This part connects the minus end of an AA cell to a soldered lead.

- Datum: a point on the outside of a cell bay's ABS floor, 1.6 mm thick. X runs along the floor toward the cell's centre, 15.4 mm away; Z points into the bay.
- Two 1.6 mm pegs stand out of the floor at x = -4 and 1.6, y = 0. They are melted to heads 2.8 mm across.
- A window 6.8 mm wide runs from x = 7.2 to 20.2.
- A 50.3 mm cell ends 4.05 mm above the floor's outside. Cells vary from 49.2 to 50.5 mm; ribs stop any cell 0.45 mm lower.
- Contact force: at least 1 N on the shortest cell.
- Current: 0.8 A at most.
- The lead, 0.9 mm over its insulation, is soldered from outside, clear of the bay's wall, which ends about 11.5 mm toward +Y.
- 100,000 a year.

A flat leaf does both jobs, spring and conductor. It is 6 mm wide, stamped in one piece with its pad and tab from hard 301 strip, 0.25 mm thick, and nickel-plated to take solder.

The pad lies under the floor on both pegs, and the leaf rises through the window to a rounded crest. It flexes from the edge of the nearer peg's head, so 14.4 mm are free: about 1.5 N per mm. It is set 1.9 mm higher than its fitted shape. That gives 2.9 N on a 50.3 mm cell at about 660 MPa, and 1.2 N on the shortest. At the ribs the stress is about 820 MPa, under the strip's yield of 965.

A 3 mm tab reaches sideways to a 1.2 mm eye at y = 13.2, past the bay's wall. There the iron's heat is away from the ABS.

CAD program (build123d, mm):

```python
"""Minus terminal. Lies outside the bay's floor, where its lead is soldered on once the frame is shut; the leaf rises through a window.

z = 0 is the pad's outer face, 0.25 below the datum on the floor's outside.
The leaf is drawn as a 50.3 mm cell holds it down; it is formed with its crest 1.9 higher.
"""

import math
from build123d import *

WALL = 1.6
DRAFT = 1
FINE_DRAFT = 0.6
LEAD_IN = 0.4
PEG_HOLE = 1.8
CELL_L = 50.3
BAY_Z = 26.5
STRIP_T, STRIP_W, STRIP_BEND = 0.25, 6, 1.2
LEAF_TOUCH = 17.4
LEAF_TIP = 1.5
LEAF_TIP_ANGLE = 25
LEAF_RISE = 2 * BAY_Z - CELL_L - 2 * STRIP_T
MINUS_ROOT, MINUS_PEGS, MINUS_EYE, TAB_W = 7.2, [(-4, 0), (1.6, 0)], (-1.2, 13.2), 3  # the leaf flexes from the edge of the nearer peg's head
EYE_D = 1.2


def lean(depth, draft=DRAFT):
    return abs(depth) * math.tan(math.radians(draft))


def level(z, at=(0, 0), way=1):
    return Plane((*at, z), x_dir=(1, 0, 0), z_dir=(0, 0, way))


def post(at, z0, z1, d, draft=FINE_DRAFT, mode=Mode.ADD):
    """A boss or a cored hole from z0 to z1, d across at z1 and wider toward z0."""
    with Locations(Plane((*at, z0), x_dir=(0, 1, 0), z_dir=(0, 0, z1 - z0))):
        if draft:
            Cone(d / 2 + lean(z1 - z0, draft), d / 2, abs(z1 - z0), align=UPRIGHT, mode=mode)
        else:
            Cylinder(d / 2, abs(z1 - z0), align=UPRIGHT, mode=mode)


def hole(at, z0, z1, d, draft=0, mouths=()):
    """A cored hole, with a lead-in at each of the heights in mouths."""
    post(at, z0, z1, d, draft, Mode.SUBTRACT)
    for z in mouths:
        wide = d + 2 * lean(z - z1, draft)
        post(at, z, z + math.copysign(LEAD_IN, (z0 + z1) / 2 - z), wide - 0.02, 45, Mode.SUBTRACT)


def rise(outline, z0, z1, draft=DRAFT, mode=Mode.ADD, corner=0):
    """Extrudes an outline from z0 to z1, narrowing by the draft; corner rounds its edge at z1."""
    way = math.copysign(1, z1 - z0)
    prism = extrude(outline.moved(Pos(0, 0, z0)), abs(z1 - z0), (0, 0, way), mode=Mode.PRIVATE)
    if draft:
        prism = prism.solid().draft(prism.faces().sort_by(Axis.Z)[1:-1], level(z0, way=way), draft)
    if corner:
        prism = prism.fillet(corner, prism.faces().sort_by(Axis.Z, reverse=way < 0)[-1].edges())
    add(prism, mode=mode)


UPRIGHT = (Align.CENTER, Align.CENTER, Align.MIN)


def leaf_angle(root, rise_by):
    """The slope at which a leaf's crest stands so far above its pad."""
    low, high = 0, 45
    for _ in range(30):
        slope = (low + high) / 2
        low, high = (slope, high) if leaf_line(root, slope)[1] < rise_by else (low, slope)
    return slope


def leaf_line(root, slope):
    """Length of the leaf's straight part, and the height of its crest above the pad."""
    turn, both = math.radians(slope), 2 * STRIP_BEND + STRIP_T
    straight = (LEAF_TOUCH - root - both * math.sin(turn)) / math.cos(turn)
    return straight, both * (1 - math.cos(turn)) + straight * math.sin(turn)


def leaf_strip(pad, root, rise_by, holes):
    """A pad on z = 0, of corners (x, y, radius), and a leaf that rises along +X from its root to a round crest."""
    with BuildSketch() as flat:
        with BuildLine():
            Polyline((root, STRIP_W / 2), *[corner[:2] for corner in pad], (root, -STRIP_W / 2), close=True)
        make_face()
        for x, y, radius in pad:
            fillet(flat.vertices().sort_by_distance((x, y, 0))[0], radius)
    rise(flat.sketch, 0, STRIP_T, 0)
    slope, r = leaf_angle(root, rise_by), STRIP_BEND + STRIP_T / 2
    with BuildSketch(Plane.XZ) as side:
        with BuildLine():
            heel = JernArc((root, STRIP_T / 2), (1, 0), r, slope)
            leaf = PolarLine(heel @ 1, leaf_line(root, slope)[0], slope)
            crest = JernArc(leaf @ 1, leaf % 1, r, -slope - LEAF_TIP_ANGLE)
            PolarLine(crest @ 1, LEAF_TIP, -LEAF_TIP_ANGLE)
        trace(line_width=STRIP_T)
    extrude(side.sketch, STRIP_W / 2, both=True)
    for at, d in holes:
        hole(at, 0, STRIP_T, d)


def minus_shape():
    """Pad, root, rise and holes. The solder tab stands out past the bay's wall, in free air."""
    (x, y), half, end = MINUS_EYE, STRIP_W / 2, MINUS_PEGS[0][0] - 2
    tab = [(x + TAB_W / 2, half, 0.5), (x + TAB_W / 2, y + TAB_W / 2, 1), (x - TAB_W / 2, y + TAB_W / 2, 1), (x - TAB_W / 2, half, 0.5)]
    holes = [(peg, PEG_HOLE) for peg in MINUS_PEGS] + [(MINUS_EYE, EYE_D)]
    return tab + [(end, half, 1), (end, -half, 1)], MINUS_ROOT, LEAF_RISE + WALL + STRIP_T, holes


with BuildPart() as terminal:
    leaf_strip(*minus_shape())

result = terminal.part
```
